- Joins a valve's stem to its wedge: pushes it shut, pulls it open, and lets it shift a little along the pipe.
- Datum: underside of the nut, on the stem axis, z up.
- Wedge: rubber-lined T-slot running along the pipe, 54 mm wide, 8 mm high and 36 mm long, with a 30 mm wide opening upward, its lips rounded 1.5 mm.
- Stem: 18 mm, M18x1.5 at its foot from z = 1 to 18.5, plain above; a 5 mm cross pin at z = 11.5 stops it turning.
- O-ring 17 × 2.5 mm on the stem, to be squeezed at full lift against a flat brass face at z = 22.
- 14 kN push, 5.5 kN pull, 27 N m of twist.
- Under water to 70 °C; 4,000 a year.

Rubber on every side limits the pressure, so the nut is a wide plate under a round neck. It is hot forged in brass CW617N, which gives that shape with little waste, and then turned, tapped and cross drilled.

The plate is 52 × 39 × 7 mm. Pushing, it bears on about 1,500 mm² of slot floor, 9 MPa at 14 kN. Pulling, it has two ledges of 8 × 36 mm between the rounded edges of plate and slot, 10 MPa at 5.5 kN. Its edges are rounded 1.5 mm so they don't cut the lining, and its straight sides in the slot stop the stem from turning.

The neck is 28 mm across and ends at z = 22. Stretched over the stem, the O-ring's cord thins from 2.5 to 2.44 mm. A counterbore 24.5 mm wide and 2 mm deep holds it 0.44 mm proud, so the ring is squeezed 18 % before brass meets brass.

Below it, 4 mm of plain 18.4 mm bore lines up the stem ahead of 16 mm of thread.

The part in FreeCAD (millimetres):

```python
"""Wedge nut."""

import math

import FreeCAD as App
import Part
from FreeCAD import Vector

BLOCK_W = 52
BLOCK_L = 39
BLOCK_T = 7
BLOCK_H = 22
NECK_D = 28
FORGE_DRAFT = 3
LEAD_IN_D = 18.4
LEAD_IN_L = 4
PIN_D = 5
PIN_Z = 11.5
ORING_SEAT_D = 24.5
ORING_DEPTH = 2
STEM_D = 18

CORNER_R = 3
X_AXIS = Vector(1, 0, 0)
Z_AXIS = Vector(0, 0, 1)


def drafted_bar(width, length):
    """A bar along Y, widest at half its height and drafted both ways from there."""
    wide = width / 2
    narrow = wide - BLOCK_T / 2 * math.tan(math.radians(FORGE_DRAFT))
    y = -length / 2
    profile = Part.makePolygon([
        Vector(-narrow, y, 0),
        Vector(narrow, y, 0),
        Vector(wide, y, BLOCK_T / 2),
        Vector(narrow, y, BLOCK_T),
        Vector(-narrow, y, BLOCK_T),
        Vector(-wide, y, BLOCK_T / 2),
        Vector(-narrow, y, 0),
    ])
    return Part.Face(profile).extrude(Vector(0, length, 0))


def drafted_corner():
    """A quarter round between +X and +Y, drafted like the bars."""
    narrow = CORNER_R - BLOCK_T / 2 * math.tan(math.radians(FORGE_DRAFT))
    profile = Part.makePolygon([
        Vector(0, 0, 0),
        Vector(narrow, 0, 0),
        Vector(CORNER_R, 0, BLOCK_T / 2),
        Vector(narrow, 0, BLOCK_T),
        Vector(0, 0, BLOCK_T),
        Vector(0, 0, 0),
    ])
    return Part.Face(profile).revolve(Vector(0, 0, 0), Z_AXIS, 90)


def nut_plate():
    """The forged plate of the wedge nut, its edges rounded to spare the rubber."""
    inner_w = BLOCK_W - 2 * CORNER_R
    inner_l = BLOCK_L - 2 * CORNER_R
    across = drafted_bar(BLOCK_W, inner_l)
    along = drafted_bar(BLOCK_L, inner_w).rotated(Vector(0, 0, 0), Z_AXIS, 90)
    corners = [
        drafted_corner()
        .rotated(Vector(0, 0, 0), Z_AXIS, angle)
        .translated(Vector(sx * inner_w / 2, sy * inner_l / 2, 0))
        for angle, sx, sy in ((0, 1, 1), (90, -1, 1), (180, -1, -1), (270, 1, -1))
    ]
    plate = across.multiFuse([along] + corners).removeSplitter()
    rims = [
        edge
        for edge in plate.Edges
        if min(abs(edge.CenterOfMass.z), abs(edge.CenterOfMass.z - BLOCK_T)) < 1e-5
    ]
    return plate.makeFillet(1.5, rims)


neck = Part.makeCylinder(NECK_D / 2, BLOCK_H)
pin = Part.makeCylinder(PIN_D / 2, BLOCK_W, Vector(-BLOCK_W / 2, 0, PIN_Z), X_AXIS)

stem_hole = Part.makeCylinder(STEM_D / 2, BLOCK_H + 2, Vector(0, 0, -1))
oring_seat = Part.makeCylinder(
    ORING_SEAT_D / 2, ORING_DEPTH, Vector(0, 0, BLOCK_H - ORING_DEPTH)
)
lead_in = Part.makeCylinder(
    LEAD_IN_D / 2,
    ORING_DEPTH + LEAD_IN_L,
    Vector(0, 0, BLOCK_H - ORING_DEPTH - LEAD_IN_L),
)

result = (
    nut_plate()
    .fuse(neck)
    .cut(stem_hole)
    .cut(oring_seat)
    .cut(lead_in)
    .cut(pin)
    .removeSplitter()
)
Part.show(result)
```
